Base plate for an inspection machine, 60 a year. x runs from the cabinet's middle, y from its front; angles are from +x.

Supports: six pads with M10 threads at x = -450, 0, 450 and y = 460, 1,140. Posts of 100 × 110 fill the corners of the 1,330 × 1,280 bay.

The turntable's axis is (150, 860): pedestal Ø130, four M8 on Ø105, the first at 22.5°; inside it a column, four M4 (the first at 45°) and two 5 mm pins (at 0° and 180°) on Ø31, bore 22. Its 60 mm square motor hangs through 99 mm behind the axis, sockets 14 mm further back. The turntable weighs 250 N.

Camera feet (four M8 on 72 × 72, two 5 mm pins 72 apart on the foot's own x; turned -30°, -65°, -10°, -135°) centre on (514, 650), (328, 479), (167, 466), (-129, 581). One camera, light Ø70, looks up at radius 230, -65°. Chutes, 60 wide and 80 deep, slope 45° through at radius 467, 163°, 180° and 197°. A feeder stands on four M8, 150 × 135 about (368, 1,128).

M6 screws hold the rest: two for each chute's flange, at radius 487 and 41 mm to each side of the chute's line; four for a computer shelf below, 170 × 516 about (450, 520); and two, 24 mm apart, for each of three posts: along y about (416, 1,000), and across the radius at 292, -30° and at 304, -135°. Cables pass through seven 24 mm holes at (555, 725), (405, 518), (206, 545), (-85, 504), (543, 85), (490, 980) and (485, 1,085). An earth wire takes an M4 thread in the underside at (-150, 580).

Everything that must agree in position sits on one plate, so its holes come from one set-up and a drill jig. It is 6061 tooling plate, 1,200 × 1,160 × 20 mm, routed from above; only the earth thread is drilled and tapped from below.

The thickness comes from threads and stiffness. An M8 × 30 screw through a 15 mm camera foot gets 15 mm of thread. Over the 680 mm between pad rows, with only 600 mm of width counted, 250 N bends it 0.06 mm; 10 mm plate would bend eight times as much.

The pedestal drops into a recess 130.1 mm across and 3 mm deep, which centres it. Camera feet and column locate on reamed 5 mm holes, so they return to place after service.

The motor opening, 84 × 72 mm, is shifted 11 mm back for the sockets. The chute openings are 143 × 66 mm, since a sloping tube cuts a long hole. Corner notches clear the posts by 5 mm.

The part in CadQuery (millimetres):

```python
"""Deck."""

from math import cos, radians, sin, sqrt
import cadquery as cq

WIDTH = 1330
FRONT_BAY = 1280
POST_X, POST_Y = 100, 110
WAIST, WAIST_Z = 60, 833  # square waist rail and its underside
WAIST_TOP = WAIST_Z + WAIST
DECK_BEARER_Y = (460, 1140)
PAD_T = 12
PAD_X = (-450, 0, 450)
DECK_T, DECK_W, DECK_Y = 20, 1200, (55, 1215)
DECK_Z = WAIST_TOP + PAD_T
DECK_TOP = DECK_Z + DECK_T
DISC_X, DISC_Y, GLASS_D, GLASS_T, TRACK_R = 150, 860, 500, 10, 230
MODULE = 1
PINION_TEETH = 18
WHEEL_TEETH = 180
CENTRES = MODULE * (PINION_TEETH + WHEEL_TEETH) / 2
PEDESTAL_D = 130
PEDESTAL_H = 81
PEDESTAL_SUNK = 3
CASE_Z = DECK_TOP - PEDESTAL_SUNK + PEDESTAL_H  # the drive's heights count from here
OUTER_CIRCLE = 105
SERVO = 60
HUB_SEAT = 94.5
WASHER_SQUEEZED = 2.5
GLASS_TOP = CASE_Z + HUB_SEAT + WASHER_SQUEEZED + GLASS_T
COLUMN_BORE = 22
COLUMN_CIRCLE = 31
DOWEL = 5
SEAT_PLAY = 0.1
LEAD = 0.5
TOOL_R = 174
BEAM_OUT = 16
TOP_ANGLE, STATION_PITCH = -30, -35
BOTTOM_ANGLE, OUTER_ANGLE, INNER_ANGLE = (TOP_ANGLE + k * STATION_PITCH for k in (1, 2, 3))  # the last two see a part's outer and inner flank
CHUTE_ANGLES = (197, 180, 163)
MIRROR_L = 40
MIRROR_VIEW_Z = 10
BACKLIGHT = (16, 60, 30)
LIGHT_GAP = 6
CHUTE_W = 60
CHUTE_H = 80
CHUTE_R = 254
CHUTE_RISE = 28
CHUTE_DECK_R = CHUTE_R + GLASS_TOP + CHUTE_RISE - DECK_TOP
UPRIGHT_T = 20
UPRIGHT_R = 410
STATION_FOOT_HOLES = (72, 72)
GROOVE = 4
STAGE_OUT = 79
LIGHT_D = 70
MIRROR_R = TOOL_R + MIRROR_L - MIRROR_VIEW_Z  # the inner camera's axis
SIDE_STAGE_R = 385
VERTICAL_HOLE, SIDE_HOLE, GROMMET = (418, 86), (300, 110), 24  # cable holes, from each station's axis
RISER_AT, RAIL_SENSOR_HOLE, LINEAR_HOLE, DECK_EARTH = (543, 85), (490, 980), (485, 1085), (-150, 580)
FEED_X = DISC_X + TRACK_R - 12
LINEAR_Y = 1198
LINEAR_JACKS = (150, 135)
LINEAR_JACKS_Y = -70
RAIL_SENSOR_Y = 1000
SHELF_X = 450
SHELF_Y = 520
SHELF_SCREWS = (170, 516)
PITCH = {3: 0.5, 4: 0.7, 5: 0.8, 6: 1, 8: 1.25, 10: 1.5, 12: 1.75, 16: 2}
CLEAR = {3: 3.4, 4: 4.5, 5: 5.5, 6: 6.6, 8: 9, 10: 11, 12: 13, 16: 17.5}


def polar(r, angle):
    return (r * cos(radians(angle)), r * sin(radians(angle)))


def circle_of(d, number, start=0):
    return [polar(d / 2, start + 360 * k / number) for k in range(number)]


def corners(size, middle=(0, 0)):
    return [(middle[0] + i * size[0] / 2, middle[1] + j * size[1] / 2) for i in (-1, 1) for j in (-1, 1)]


def pos(x, y):
    return cq.Location((x, y, 0))


def moved(place, *points):
    return [(place * pos(x, y)).toTuple()[0][:2] for x, y in points]


def holes(points, d, depth=DECK_T):
    """Plain holes that enter at points on the deck's top."""
    return cq.Workplane("XY", origin=(0, 0, DECK_T)).pushPoints(points).circle(d / 2).extrude(-depth)


def tapped(point, d, depth):
    """A blind thread from below, drilled three pitches deeper."""
    thread = cq.Workplane("XY").center(*point).circle(d / 2).extrude(depth)
    drill = cq.Workplane("XY").center(*point).circle(round(d - PITCH[d], 1) / 2).extrude(depth + 3 * PITCH[d])
    return thread.union(drill)


def plate(size, t, r, middle=(0, 0), place=pos(0, 0)):
    """A rectangle with round corners, t thick along the plane's normal."""
    return cq.Workplane(cq.Plane(place)).center(*middle).rect(*size).extrude(t).edges("|Z").fillet(r)


def station(angle):
    """A place on the disc's axis whose x points outward at that angle."""
    return cq.Location((DISC_X, DISC_Y, 0), (0, 0, 1), angle)


def upright_place(angle):
    """The datum of a camera's foot, at z = 0 and turned with it; the foot's middle lies 6 mm along x."""
    if angle == OUTER_ANGLE:
        return station(angle) * cq.Location((SIDE_STAGE_R, STAGE_OUT, 0), (0, 0, 1), 90)
    return station(angle) * pos(UPRIGHT_R + GROOVE + (MIRROR_R - TRACK_R) * (angle == INNER_ANGLE), 0)


def cable_hole(angle):
    return moved(station(angle), SIDE_HOLE if angle == OUTER_ANGLE else VERTICAL_HOLE)[0]


STATION_ANGLES = (TOP_ANGLE, BOTTOM_ANGLE, OUTER_ANGLE, INNER_ANGLE)
UPRIGHT_MIDDLE = (UPRIGHT_T / 2 - GROOVE, 0)
DRIVE, COLUMN = station(90), station(0)
DECK_PADS = [(x, y) for y in DECK_BEARER_Y for x in PAD_X]
GROMMETS = [*[cable_hole(a) for a in STATION_ANGLES], RISER_AT, RAIL_SENSOR_HOLE, LINEAR_HOLE]
CHUTE_SCREWS = [(20, s * 41) for s in (-1, 1)]
POST_FEET = [(32, s * 12) for s in (-1, 1)]
SENSOR_POST = pos(FEED_X + BEAM_OUT, RAIL_SENSOR_Y)
LIGHT_POSTS = [station(TOP_ANGLE) * pos(TRACK_R + BACKLIGHT[1] / 2, 0), station(INNER_ANGLE) * pos(GLASS_D / 2 + LIGHT_GAP + BACKLIGHT[0], 0)]
COLUMN_DOWELS, FOOT_DOWELS = circle_of(COLUMN_CIRCLE, 2), [(UPRIGHT_MIDDLE[0] + s * STATION_FOOT_HOLES[0] / 2, 0) for s in (-1, 1)]
LINEAR = pos(FEED_X, LINEAR_Y)
LINEAR_STUDS = corners(LINEAR_JACKS, middle=(0, LINEAR_JACKS_Y))
PEDESTAL_BOLTS = circle_of(OUTER_CIRCLE, 4, start=22.5)

deck = plate((DECK_W, DECK_Y[1] - DECK_Y[0]), DECK_T, 10, (0, sum(DECK_Y) / 2))
for p in corners((WIDTH, FRONT_BAY), middle=(0, FRONT_BAY / 2)):
    deck = deck.cut(plate((2 * (POST_X + 5), 2 * (POST_Y + 5)), DECK_T, 8, p))
deck = deck.cut(holes([(DISC_X, DISC_Y)], PEDESTAL_D + SEAT_PLAY, PEDESTAL_SUNK))
deck = deck.faces(">Z").edges(cq.selectors.RadiusNthSelector(-1)).chamfer(LEAD)
deck = (
    deck.cut(holes([(DISC_X, DISC_Y)], COLUMN_BORE))
    .cut(plate((84, SERVO + 12), DECK_T, 8, (CENTRES + 11, 0), station(90)))  # the servo hangs through
    .cut(plate((130, LIGHT_D + 20), DECK_T, 20, (TRACK_R + 8, 0), station(BOTTOM_ANGLE)))  # the bottom camera looks up
)
for angle in CHUTE_ANGLES:
    deck = deck.cut(plate((CHUTE_H * sqrt(2) + DECK_T + 10, CHUTE_W + 6), DECK_T, 8, (CHUTE_DECK_R + DECK_T / 2, 0), station(angle)))
    deck = deck.cut(holes(moved(station(angle) * pos(CHUTE_DECK_R, 0), *CHUTE_SCREWS), 6))
for angle in STATION_ANGLES:
    deck = deck.cut(holes(moved(upright_place(angle), *corners(STATION_FOOT_HOLES, middle=UPRIGHT_MIDDLE)), 8))
    deck = deck.cut(holes(moved(upright_place(angle), *FOOT_DOWELS), DOWEL))
deck = (
    deck.cut(holes(DECK_PADS, CLEAR[10]))
    .cut(holes(GROMMETS, GROMMET))
    .cut(holes(moved(DRIVE, *PEDESTAL_BOLTS), CLEAR[8]))
    .cut(holes(moved(DRIVE, *circle_of(COLUMN_CIRCLE, 4, start=45)), CLEAR[4]))
    .cut(holes(moved(COLUMN, *COLUMN_DOWELS), DOWEL))
    .cut(holes(moved(LINEAR, *LINEAR_STUDS), 8))
    .cut(holes(corners(SHELF_SCREWS, middle=(SHELF_X, SHELF_Y)) + [p for post in (SENSOR_POST, *LIGHT_POSTS) for p in moved(post, *POST_FEET)], 6))
    .cut(tapped(DECK_EARTH, 4, 10))
)

result = deck
```
